- Front body of a moth robot: carries both wing hinges and distributes liquid.
- Axes: x forward, y left, z up.
- Hinge pins, 2.5 mm, along x at y = ±4.7, z = -0.5. Left: x = -9.7 to 14.8; right: -14.8 to 9.7. Each pushes outward with up to 15 N. Wire coils round the pins, up to 70 C hot, lie between x = -7.4 and 7.4.
- Level wings push up with 5 N a side at z = 1.6, from y = ±1.3 outward. Wings raised 88 degrees need a stop at z = 3.5, y = ±4.34.
- Spring legs, 0.5 mm, stand upright at (12.5, 2.95) and (-12.5, -2.95).
- A strip hangs at z = -4.2 on two 1.4 mm tapping screws, x = ±10.
- Strut tenon, 2.6 by 3.2, at x = -14.7; abdomen butts at x = -18. Backs flush at z = 4.5.
- Three tubes from below on 1.4 mm nipples, all connected, 0.2 bar suction.
- Must read as a moth's head.
- 10 a year.

Hinges, posts and ports all hang from one flat back, so I print the piece in PETG lying on that back, with everything else growing upward. Only the eyes reach out over air, by up to 3 mm beyond the neck, and need support beneath them. Ten a year justify no mould for the hidden channel.

The pins push along the layers, but below the neck, so they bend what holds them and pull its layers apart, which is a print's weak direction. Each eye therefore hangs on a web. With half of 15 N acting 3 mm below the neck, the slimmest web, 2.3 mm deep and 1.8 mm thick, sees 22.5 / 1.6, about 14 MPa at most, as the skull backs it too. The right rear eye is 4.5 mm long, and its flat inner side can be bonded to the strut. The hot coils stay 0.5 mm clear of the nearest eyes, and PETG softens only near 80 C.

A 4.4 mm keel ends at z = 1.6 for the level stop. A ledge 12 mm long meets the raised wings. Posts of 3.6 mm carry the strip.

A V-shaped channel, 1.1 by 1.4 mm, joins the three ports. Cones 3 mm high give the nipples a glued seat. Screw pilots, spring holes and eyes are drilled to size after printing. A rounded hexagon and two short antennae make the head.

The part in CadQuery (millimetres):

```python
"""Head. Head, antennae and neck, with the V channel inside, the posts for the centre strip, and each hinge's eyes and stops; z = 0 is its back."""

import math
import cadquery as cq

VEIN_W, VEIN_H = 1.0, 1.4
SPIGOT_ROOT, SPIGOT_TIP, SPIGOT_L, SPIGOT_BORE = 3.2, 2.6, 3.0, 1.0
NIPPLE_HOLE, NIPPLE_SEAT = 1.6, 3.3
PAD_H = 2.5
HINGE_Y, HINGE_Z, STROKE = 4.7, -0.5, [0, 88]
HINGE_BORE = 2.6
LUG_X, LUG_T, LUG_R = (-8.8, 13.9), 1.8, 2.25  # the neck's two eyes for the pin
LONG_LUG_T = 4.5  # the right rear eye has neither post nor skull to lean on, so it runs on along the strut
KNUCKLE_TOP = 1.6
STOP_L, STOP_Z = 12, 3.5  # the folded wing's back meets a ledge on the neck
STOP_Y = HINGE_Y + (HINGE_Z + (STOP_Z - HINGE_Z) * math.cos(math.radians(STROKE[1]))) / math.sin(math.radians(STROKE[1]))
STRIP_TOP = -4.2
POST_X, POST_D = 10, 3.6
SPRING_WIRE = 0.5
SPRING_TURNS = 10.25
SPRING_PITCH = 0.53
SPRING_R, SPRING_X, SPRING_L = PAD_H + HINGE_Z - SPRING_WIRE / 2, 7.1, SPRING_TURNS * SPRING_PITCH
SPRING_SEAT = (SPRING_X + SPRING_L, HINGE_Y - SPRING_R)
SPRING_HOLE = 0.6
M14_PILOT = 1.1
BACK_Z, NECK_W, NECK_T, NECK_END = 4.5, 8, 2, -18
KEEL_W, KEEL_T = 4.4, BACK_Z - KNUCKLE_TOP
NAPE = [(10, NECK_W / 2), (13.5, 4.7), (16.5, 6.2)]  # the neck's blend into the head
HEAD_X, HEAD_R, HEAD_T = 19.5, 7.6, 3.2
HEAD_PORTS = HEAD_INLET, HEAD_OUTLET, HEAD_SPARE = (23, 0), (17.2, 4.2), (17.2, -4.2)
ANTENNA_ROOT, ANTENNA_TIP, ANTENNA_W, ANTENNA_T = (24.5, 3), (30, 6), 1.2, 1.4
STRUT_T = 3.2
STRUT_X = -14.7
TENON_L = 2.6
TENON_PLAY = 0.1


def spigot():
    """The cone on z = 0 that holds a hose nipple."""
    return (
        cq.Workplane("XZ")
        .polyline([(0, 0), (SPIGOT_ROOT / 2, 0), (SPIGOT_TIP / 2, SPIGOT_L), (0, SPIGOT_L)])
        .close()
        .revolve(360, (0, 0), (0, 1))
    )


def port_bore(depth):
    """The nipple's seat, and the bore that goes on for depth below the cone's root."""
    tip = cq.Workplane("XY", origin=(0, 0, SPIGOT_L))
    seat = tip.circle(NIPPLE_HOLE / 2).extrude(-NIPPLE_SEAT)
    return seat.union(
        cq.Workplane("XY", origin=(0, 0, SPIGOT_L)).circle(SPIGOT_BORE / 2).extrude(-(SPIGOT_L + depth))
    )


def hinge_lug(web_y, length):
    """An eye for the left hinge pin, hanging from the neck's edge on a web that reaches in to web_y; it starts at x = 0, and is drawn in the moth's frame."""
    top, foot = BACK_Z - NECK_T + 0.5, HINGE_Z - 0.5
    web = (
        cq.Workplane("YZ")
        .polyline([(web_y, top), (web_y, foot), (NECK_W / 2, foot), (NECK_W / 2, top)])
        .close()
        .extrude(length)
    )
    eye = cq.Workplane("YZ").moveTo(HINGE_Y, HINGE_Z).circle(LUG_R).extrude(length)
    bore = cq.Workplane("YZ").moveTo(HINGE_Y, HINGE_Z).circle(HINGE_BORE / 2).extrude(length)
    return web.union(eye).cut(bore)


def slot(start, end, width, z, depth):
    """A round-ended bar between two points, going down from z."""
    dx, dy = end[0] - start[0], end[1] - start[1]
    return (
        cq.Workplane("XY", origin=(0, 0, z))
        .moveTo((start[0] + end[0]) / 2, (start[1] + end[1]) / 2)
        .slot2D(math.hypot(dx, dy) + width, width, math.degrees(math.atan2(dy, dx)))
        .extrude(-depth)
    )


post_l, roof = BACK_Z - STRIP_TOP, (HEAD_T - VEIN_H) / 2

skull = (
    cq.Workplane("XY")
    .polygon(6, 2 * HEAD_R)
    .extrude(-HEAD_T)
    .edges("|Z")
    .fillet(4)
    .rotate((0, 0, 0), (0, 0, 1), 30)
    .translate((HEAD_X, 0, 0))
)
neck = (
    cq.Workplane("XY")
    .moveTo((NECK_END + HEAD_X) / 2, 0)
    .rect(HEAD_X - NECK_END, NECK_W)
    .extrude(-NECK_T)
)
left, right = NAPE, [(x, -y) for x, y in NAPE]
nape = (
    cq.Workplane("XY")
    .moveTo(*left[0])
    .threePointArc(left[1], left[2])
    .lineTo(*right[2])
    .threePointArc(right[1], right[0])
    .close()
    .extrude(-NECK_T)
)
stops = cq.Workplane("XY").rect(STOP_L, 2 * STOP_Y).extrude(-(BACK_Z - STOP_Z))
head = skull.union(neck).union(nape).union(stops)

for turn, far_t in ((0, LUG_T), (180, LONG_LUG_T)):  # the near eyes' webs run into the posts; the long eye is bonded to the strut's flank with the tenon
    for x, web_y, length in zip(LUG_X, (0, STRUT_T / 2 + TENON_PLAY), (LUG_T, far_t)):
        lug = hinge_lug(web_y, length).translate((x - LUG_T / 2, 0, -BACK_Z))
        head = head.union(lug.rotate((0, 0, 0), (0, 0, 1), turn))

keel_l = HEAD_X - HEAD_R + 1.5 + POST_X
head = head.union(
    cq.Workplane("XY").moveTo(keel_l / 2 - POST_X, 0).rect(keel_l, KEEL_W).extrude(-KEEL_T)
)

for side in (-1, 1):
    root, tip = [(x, side * y) for x, y in (ANTENNA_ROOT, ANTENNA_TIP)]
    head = head.union(slot(root, tip, ANTENNA_W, 0, ANTENNA_T))

posts = cq.Workplane("XY").pushPoints([(-POST_X, 0), (POST_X, 0)])
head = head.union(posts.circle(POST_D / 2).extrude(-post_l))
head = head.cut(
    cq.Workplane("XY").pushPoints([(-POST_X, 0), (POST_X, 0)]).circle(M14_PILOT / 2).extrude(-post_l)
)
head = head.cut(
    cq.Workplane("XY")
    .pushPoints([(side * SPRING_SEAT[0], side * SPRING_SEAT[1]) for side in (-1, 1)])
    .circle(SPRING_HOLE / 2)
    .extrude(-HEAD_T)
)

for x, y in HEAD_PORTS:
    head = head.union(spigot().rotate((0, 0, 0), (1, 0, 0), 180).translate((x, y, -HEAD_T)))
for x, y in HEAD_PORTS:
    head = head.cut(port_bore(roof + 0.5).rotate((0, 0, 0), (1, 0, 0), 180).translate((x, y, -HEAD_T)))

channel = slot(HEAD_INLET, HEAD_OUTLET, VEIN_W + 0.1, -roof, VEIN_H).union(
    slot(HEAD_INLET, HEAD_SPARE, VEIN_W + 0.1, -roof, VEIN_H)
)
head = head.cut(channel)

# the strut's tenon comes through
head = head.cut(
    cq.Workplane("XY")
    .moveTo(STRUT_X, 0)
    .rect(TENON_L + 2 * TENON_PLAY, STRUT_T + 2 * TENON_PLAY)
    .extrude(-HEAD_T)
)

result = head
```
